- Finds a black tape line 35 mm wide on the floor, and obstacles ahead, for a small robot car.
- Datum: midway between two M3 posts that hold the board from above, 73 mm apart along x; nose towards -y.
- Floor: 12 mm below the board's underside.
- In the tightest bend, the tape's centre moves 42 mm to either side.
- Line sensors: reflective, 7 mm tall, 5.8 x 10.2 mm, four legs on 2.54 x 5.5 mm and two 2.3 mm pegs 3.8 mm apart.
- At the front: a lever switch 12.8 mm wide, a 3 mm infrared LED and a 3 mm phototransistor.
- Also on board: a 14-pin logic chip, a trimmer and a 9-way header for jumpers coming from behind.
- Behind: a castor sweeps to 17 mm from the datum.
- Tray for the car: 180 mm wide.
- 1,000 a year; daylit rooms.

The tape must never hide between two sensors. Five of them, at 0, ±21 and ±50.5 mm, leave gaps of 29.5 mm at most, under the tape's 35 mm. A centred tape ends 3.5 mm short of the inner pair, so a small drift shows at once. The outer pair sees the tape's centre out to 50.5 + 17.5 = 68 mm, beyond the 42 mm needed.

That gives a bar 123 mm wide and 16 mm deep. A nose grows from its middle, 18 mm further forward, and carries the middle sensor and the obstacle parts. It narrows from 42 to 18 mm, still wider than the switch. The header's nine holes lie along the rear edge, where the jumpers arrive.

The board is 1.2 mm FR4, etched and drilled, which leaves the sensors 5 mm above the floor. Each has holes for its legs and pegs, and one more for a locating key. The bar's ends have a few further holes.

CAD program (build123d, mm):

```python
"""Sensor board. The origin is the middle of its rear edge, 3 mm behind the datum between the posts; the underside lies on z = 0."""

from build123d import *

SIDES = (-1, 1)
GRID = 2.54  # pitch of the header, and of the legs of the sensors, LED and phototransistor
M3_CLEAR = 3.2
PIN_HOLE = 1
POST_X = 36.5
POST_IN = 3
SENSOR_T = 1.2
SENSOR_HALF, SENSOR_BAR, SENSOR_NOSE = 61.5, 16, 34
SENSOR_EDGE = [(SENSOR_HALF, 0), (SENSOR_HALF, -SENSOR_BAR), (21, -SENSOR_BAR), (12, -25.5), (12, -30), (9, -SENSOR_NOSE)]
END_HOLES, END_HOLE_D = [(s * 57, y) for s in SIDES for y in (-3, -13)], 3.8
END_PADS, END_PAD_PITCH = (59.8, -SENSOR_BAR / 2), 3.1
EYES = [(50.5, -8), (21, -8), (0, -22.7), (-21, -8), (-50.5, -8)]  # S1 to S5
EYE_LEGS = (GRID, 5.5)
EYE_CLIPS = 3.8
EYE_CLIP_D = 2.5
EYE_KEY = (2.45, 4.65)  # hole for the holder's polarising peg
SENSOR_HEADER, SENSOR_WAYS = (0, -1.5), 9
TRIMMER_AT, TRIMMER_LEGS = (-36.5, -11), [(-2.5, 2.5), (0, -2.5), (2.5, 2.5)]  # RM-065
LAMP_AT = (7.6, -27.3)


def mirrored(places):
    """Each place, and its twin across the middle."""
    return [(s * x, y) for x, y in places for s in SIDES]


def row(count, pitch=GRID):
    """Even places about zero."""
    return [(k - (count - 1) / 2) * pitch for k in range(count)]


def sensor_outline():
    return [(-x, y) for x, y in SENSOR_EDGE] + SENSOR_EDGE[::-1]


with BuildPart() as board:
    with BuildSketch():
        Polygon(*sensor_outline(), align=None)
    extrude(amount=SENSOR_T)
    with Locations(*mirrored([(POST_X, -POST_IN)])):
        Hole(M3_CLEAR / 2)
    with Locations(*END_HOLES):
        Hole(END_HOLE_D / 2)
    with Locations(*EYES):
        with GridLocations(EYE_CLIPS, 1, 2, 1):
            Hole(EYE_CLIP_D / 2)
        with GridLocations(*EYE_LEGS, 2, 2):
            Hole(PIN_HOLE / 2)
        with Locations(EYE_KEY):
            Hole(PIN_HOLE / 2)
    with Locations(*[(x, SENSOR_HEADER[1]) for x in row(SENSOR_WAYS)], *[(TRIMMER_AT[0] + x, TRIMMER_AT[1] + y) for x, y in TRIMMER_LEGS],
                   *mirrored([(LAMP_AT[0] + x, LAMP_AT[1]) for x in row(2)] + [(END_PADS[0], END_PADS[1] + y) for y in row(2, END_PAD_PITCH)])):
        Hole(PIN_HOLE / 2)

result = board.part
```
